Design the middle section of a small servo's housing. Datum: the output axis; x runs toward the tail, z up from the servo's lower face.

- Lids with walls 1.1 thick meet it at z 7.5 and 19.3; outline x −10 to 27.5, y ±10.
- An arm 8.6 thick and 9.4 wide grips the output shaft at z 13.5, points out of the nose and swings 102° each way.
- Below the arm, it guides the shaft's 3.53 journal, which begins at z 6.1. Above the arm the shaft is 5 across.
- Motor: 10 across, 8 over its flats, at (16.36, 1.43), face at z 18.3 with a boss 4 across, fitted from below.
- It holds 1 mm gear pins at (9, 0) and (16.24, −1.94); their gears begin at z 19.6 and 20.8. The first gear's wheel is 12.6 across.
- The lower lid's posts: 4.6 wide at (25, ±7.7), 3.8 wide at (10.3, −8) and (13.5, 8). M2 bolts at (5.8, ±8); where one is fitted, the arm swings at most 37° to its side.
- Two sockets, 8.4 × 3.2, at x 17, y −5.05 and −8.25, open upward at z 8.3. Their plugs reach z 10.8, lift 3.7 and leave toward −y.
- Stall torque 0.29 N m.
- 48,000 a year.

The arm decides the shape. Its slot is 8.8 mm wide at the back, 0.1 mm more than the arm on each side. It runs to x 7.4, where the arm at full swing still clears it by about 0.5 mm. The M2 bolts cross the slot, and the arm would meet one from about 90°, so a servo whose arm swings further has none on that side. The slot opens slightly toward the nose, so one slide can form it.

At 48,000 a year I injection-mould the piece. Glass-filled PA6-GF30 keeps it stiff, since only 1.2 to 1.4 mm remains above the slot.

A 6 mm boss reaches down to z 6.3 and lengthens the lower journal to 2.7 mm, in a bore of 3.65. The pins press into 0.98 mm bores about 2 mm deep, on bosses that also carry the gears.

Motor pocket and socket bay open downward with draft, so the mould's core forms them together; the post channels widen upward. Further pockets core out the thick places between them. Lips 0.8 mm high at nose and tail locate the upper lid.

The part in CadQuery (millimetres):

```python
"""Middle case."""

import math
import cadquery as cq

DRAFT = 0.6
SLOPE = math.tan(math.radians(DRAFT))
LEAD_IN, SMALL_LEAD_IN = 0.3, 0.15
TIGHT = 0.02  # by so much a gear pin's bore is narrower than the pin
BOLT_HOLE = 2.2
NOSE = 10
TAIL = 27.5
HALF = 10
NOSE_R = 8
CASE_WALL = 1.1
CLEAR_TOP = 7.5
SEAM = 19.3
SLOT_MID, SLOT_W, SLOT_BACK = 13.5, 8.8, 7.4
ROW, TAIL_ROW = 8, 7.7
NOTCH_X, TAIL_X = 5.8, 25
NOTCH_HOLES = [(NOTCH_X, -ROW), (NOTCH_X, ROW)]
TAIL_HOLES = [(TAIL_X, -TAIL_ROW), (TAIL_X, TAIL_ROW)]
CASE_SCREWS = [(10.3, -ROW), (13.5, ROW)]
STEP_X = 22.5
POST_D = 4.6
SCREW_POST_D = 3.8
BOLT_BOSS = 3.9
LIP = 0.8
FINE, PINION, WHEEL = 0.3, 9, 41
COARSE, LAST_PINION, LAST_WHEEL = 0.5, 10, 26
SHIFT = 0.35
WHEEL_ADDENDUM = 0.9
FINE_CENTRES = FINE * (PINION + WHEEL) / 2
MOTOR_ANGLE, IDLER_ANGLE = 11, -15
MAIN_PIN = (COARSE * (LAST_PINION + LAST_WHEEL) / 2, 0)
MOTOR_AT, IDLER_PIN = [(MAIN_PIN[0] + FINE_CENTRES * math.cos(math.radians(a)), FINE_CENTRES * math.sin(math.radians(a))) for a in (MOTOR_ANGLE, IDLER_ANGLE)]
FACES, FLOOR_GAP, WHEEL_GAP = (0.8, 0.8, 1.1, 2), 0.3, 0.4  # end float and tilt together leave the rims apart
LEVELS = [tuple(round(SEAM + FLOOR_GAP + k * WHEEL_GAP + sum(FACES[:k + top]), 2) for top in (0, 1)) for k in range(4)]
THRUST = 0.05
PIN_D = 1
PIN_BOSS = 2.8
MAIN_PIN_Z = 17.4
IDLER_PIN_Z = 18.8
MOTOR_D = 10
MOTOR_FLATS = 8
MOTOR_FACE = 18.3
MOTOR_BOSS = 4
SHAFT_D = 5
LOW_BORE = 3.65
LOW_BOSS, LOW_BOSS_Z = 6, 6.3
RUN = 0.2
BAY_Y = -3.4


# Each profile is a function of how far it grows on all sides.


def rect(x0, x1, y0, y1, r=0, nose_r=None):
    """A rectangle; nose_r rounds the corners at x0 if they differ from the others."""
    y0, y1 = sorted((y0, y1))

    def draw(grow):
        left, right, low, high = x0 - grow, x1 + grow, y0 - grow, y1 + grow
        if not r:
            return cq.Workplane(origin=((left + right) / 2, (low + high) / 2, 0)).rect(right - left, high - low)
        a, b = (nose_r or r) + grow, r + grow
        k = 1 - math.sqrt(0.5)
        return (
            cq.Workplane()
            .moveTo(left + a, low)
            .lineTo(right - b, low)
            .threePointArc((right - k * b, low + k * b), (right, low + b))
            .lineTo(right, high - b)
            .threePointArc((right - k * b, high - k * b), (right - b, high))
            .lineTo(left + a, high)
            .threePointArc((left + k * a, high - k * a), (left, high - a))
            .lineTo(left, low + a)
            .threePointArc((left + k * a, low + k * a), (left + a, low))
            .close()
        )

    return draw


def discs(places, d):
    return lambda grow: cq.Workplane().pushPoints(places).circle(d / 2 + grow)


def flatted(at, d, flats):
    """A circle cut off below and above its centre."""

    def draw(grow):
        r, h = d / 2 + grow, flats / 2 + grow
        w = math.sqrt(r**2 - h**2)
        return (
            cq.Workplane(origin=(at[0], at[1], 0))
            .moveTo(-w, -h)
            .lineTo(w, -h)
            .threePointArc((r, 0), (w, h))
            .lineTo(-w, h)
            .threePointArc((-r, 0), (-w, -h))
            .close()
        )

    return draw


def notches(places, d):
    """Round-ended notches that open to the nearer side of the servo."""
    centres = [(x, y + math.copysign(2, y)) for x, y in places]
    return lambda grow: cq.Workplane().pushPoints(centres).slot2D(4 + d + 2 * grow, d + 2 * grow, 90)


def pad(profile, start, end, draft=0):
    """Extrudes a profile along z; with draft it narrows toward the end."""
    near = [w.translate(cq.Vector(0, 0, start)) for w in profile(0).vals()]
    if not draft:
        return cq.Workplane().newObject([cq.Solid.extrudeLinear(w, [], cq.Vector(0, 0, end - start)) for w in near])
    narrow = profile(-abs(end - start) * math.tan(math.radians(draft))).vals()
    far = [w.translate(cq.Vector(0, 0, end)) for w in narrow]
    return cq.Workplane().newObject([cq.Solid.makeLoft([a, b], True) for a, b in zip(near, far)])


def bore(at, d, mouth, end, lead_in=LEAD_IN):
    """The tool for a hole with a lead-in at its mouth."""
    r = d / 2
    return (
        cq.Workplane("XZ", origin=(at[0], at[1], 0))
        .polyline([(0, mouth), (r + lead_in, mouth), (r, mouth + math.copysign(lead_in, end - mouth)), (r, end), (0, end)])
        .close()
        .revolve(360, (0, 0, 0), (0, 1, 0))
    )


def case_outline(inset=0):
    return rect(inset - NOSE, TAIL - inset, inset - HALF, HALF - inset, 0.6, NOSE_R - inset)


def nose_slot():
    """The slot through the nose, seen from the side; it opens toward the nose."""
    mouth = SLOT_W / 2 + (SLOT_BACK + NOSE + 1) * SLOPE
    return (
        cq.Workplane("XZ")
        .polyline([(SLOT_BACK, SLOT_MID - SLOT_W / 2), (SLOT_BACK, SLOT_MID + SLOT_W / 2), (-NOSE - 1, SLOT_MID + mouth), (-NOSE - 1, SLOT_MID - mouth)])
        .close()
        .extrude(HALF + 1, both=True)
    )


def post_rooms():
    """Where the lower lid's posts stand beside the middle case."""
    r = POST_D / 2
    corners = [rect(x - r - 0.05, TAIL + 4, y - math.copysign(r + 0.05, y), 2 * y, r) for x, y in TAIL_HOLES]
    return corners + [notches(CASE_SCREWS, SCREW_POST_D + 0.1)]


def socket_bay():
    """Between two posts, and open to the motor's flat."""
    x0, x1, flat = CASE_SCREWS[0][0], TAIL_X, MOTOR_AT[0]
    return [rect(x0, x1, -HALF - 2, BAY_Y), rect(flat - 3.4, flat + 3.4, -HALF - 2, BAY_Y + 1.6)]


def idler_boss():
    """Carries the second gear above the first one's wheel"""
    top = LEVELS[1][0] - THRUST
    wheel_room = discs([MAIN_PIN], FINE * (WHEEL + 2 * (WHEEL_ADDENDUM - SHIFT)) + 2 * RUN)
    return pad(discs([IDLER_PIN], PIN_BOSS - 0.2), SEAM, top).cut(pad(wheel_room, SEAM - 1, top + 1))


case = pad(case_outline(), CLEAR_TOP, SEAM, DRAFT).cut(nose_slot())
for room in post_rooms():
    case = case.cut(pad(room, CLEAR_TOP, SEAM, -DRAFT))
for bay in socket_bay():
    case = case.cut(pad(bay, MOTOR_FACE, CLEAR_TOP, -DRAFT))
case = case.cut(pad(flatted(MOTOR_AT, MOTOR_D + 0.04, MOTOR_FLATS + 0.04), MOTOR_FACE, CLEAR_TOP, -DRAFT))
for pocket in (rect(STEP_X, TAIL - 1.2, -2.2, 4, 0.5), rect(16.6, 21.4, 6.5, HALF - 1.2, 0.5), rect(8.4, 10.4, 3, HALF - 1.2, 0.5)):
    case = case.cut(pad(pocket, CLEAR_TOP, MOTOR_FACE, DRAFT))
case = (
    case.cut(pad(rect(8.4, 10.3, -2.4, 2, 0.5), CLEAR_TOP, MAIN_PIN_Z - CASE_WALL, DRAFT))  # under the gear pin
    .union(pad(discs([MAIN_PIN], PIN_BOSS), SEAM, LEVELS[0][0] - THRUST))  # the first gear runs on this
    .union(idler_boss())
    .union(pad(discs([(0, 0)], LOW_BOSS), CLEAR_TOP, LOW_BOSS_Z, DRAFT))  # lengthens the lower journal
    .cut(bore(MOTOR_AT, MOTOR_BOSS + 0.04, MOTOR_FACE, SEAM, SMALL_LEAD_IN))
)
for pin, mouth, floor in ((MAIN_PIN, LEVELS[0][0], MAIN_PIN_Z), (IDLER_PIN, LEVELS[1][0], IDLER_PIN_Z)):
    case = case.cut(bore(pin, PIN_D - TIGHT, mouth - THRUST, floor, SMALL_LEAD_IN))
case = (
    case.cut(bore((0, 0), SHAFT_D + RUN, SEAM, SLOT_MID))
    .cut(pad(discs([(0, 0)], LOW_BORE), LOW_BOSS_Z, SLOT_MID))
    .cut(pad(discs(NOTCH_HOLES, BOLT_HOLE), CLEAR_TOP, SEAM))
)

# lips that locate the upper lid
lips = (
    pad(case_outline(CASE_WALL + 0.05), SEAM, SEAM + LIP)
    .cut(pad(case_outline(CASE_WALL + 0.05 + LIP), SEAM, SEAM + LIP))
    .cut(pad(rect(2, TAIL_X, -HALF, HALF), SEAM, SEAM + LIP))
    .cut(pad(notches(TAIL_HOLES, 2 * BOLT_BOSS), SEAM, SEAM + LIP))
)

result = case.union(lips)
```
